This part links a hair hook to the chain of a forehead pendant. Its upper side is fixed to the hook's root: two 0.9 mm brass wires side by side, 1.84 mm wide in all, with a straight round-bottomed groove across their front faces. The groove is 0.9 mm in diameter and 0.45 mm deep.

From its lower side hangs a jump ring of 0.8 mm wire, 4.0 mm outside. That ring must roll and slide freely as the wearer moves her head, and must never slip out.

The worst load is a snag of 5 N, straight down through the jump ring. The part lies in hair, so it may have no open mouth. It sees sweat and hairspray. Quantity: 2,000 a year.

A closed ring of C260 brass wire does the job, bent in one pass. Wire of 0.8 mm fits the 0.9 mm groove and leaves room for silver braze. The butted cut sits at the middle of the upper side, inside the lap, so the joint to the hook also closes the ring.

The shape is an oval lying crosswise, 5.7 × 5.1 mm outside. Its long sides have a centre-line radius of 2.65 mm, so across the hook's 1.84 mm the wire bows only 0.92² / (2 × 2.65) = 0.16 mm out of the straight groove. The bore of 4.1 × 3.5 mm lets the jump ring roll freely.

Brazing anneals the wire to a yield of about 125 MPa. Taken as a round ring of 2.3 mm mean radius, it sees 0.318 × 5 × 2.3 / 0.0503 = 73 MPa at 5 N.

CAD program (FreeCAD, mm):

```python
"""Hook eye, drawn flat about its middle: +x is its upper side, where the cut is."""

import FreeCAD as App
import Part
from FreeCAD import Vector
from math import cos, radians, sin

WIRE = 0.8
OVAL_END_R, OVAL_SIDE_R = 1.95, 2.65
OVAL_OFFSET = (OVAL_SIDE_R - OVAL_END_R) * cos(radians(45))  # arc centres from the middle of the oval
OVAL_A = OVAL_END_R + OVAL_OFFSET
OVAL_B = OVAL_SIDE_R - OVAL_OFFSET
CUT = 1  # degrees between the butted ends of a ring


def side_point(angle):
    """Point on the +x side arc of the oval."""
    return Vector(OVAL_SIDE_R * cos(radians(angle)) - OVAL_OFFSET, OVAL_SIDE_R * sin(radians(angle)), 0)


x, y, _ = side_point(45)  # where the side and end arcs meet

arcs = [
    Part.Arc(Vector(OVAL_B, 0, 0), side_point(22.5), Vector(x, y, 0)),
    Part.Arc(Vector(x, y, 0), Vector(0, OVAL_A, 0), Vector(-x, y, 0)),
    Part.Arc(Vector(-x, y, 0), Vector(-OVAL_B, 0, 0), Vector(-x, -y, 0)),
    Part.Arc(Vector(-x, -y, 0), Vector(0, -OVAL_A, 0), Vector(x, -y, 0)),
    Part.Arc(Vector(x, -y, 0), side_point(-(45 + CUT) / 2), side_point(-CUT)),
]
path = Part.Wire([arc.toShape() for arc in arcs])

profile = Part.Wire(Part.makeCircle(WIRE / 2, Vector(OVAL_B, 0, 0), Vector(0, 1, 0)))
result = path.makePipeShell([profile], True, False)
Part.show(result)
```
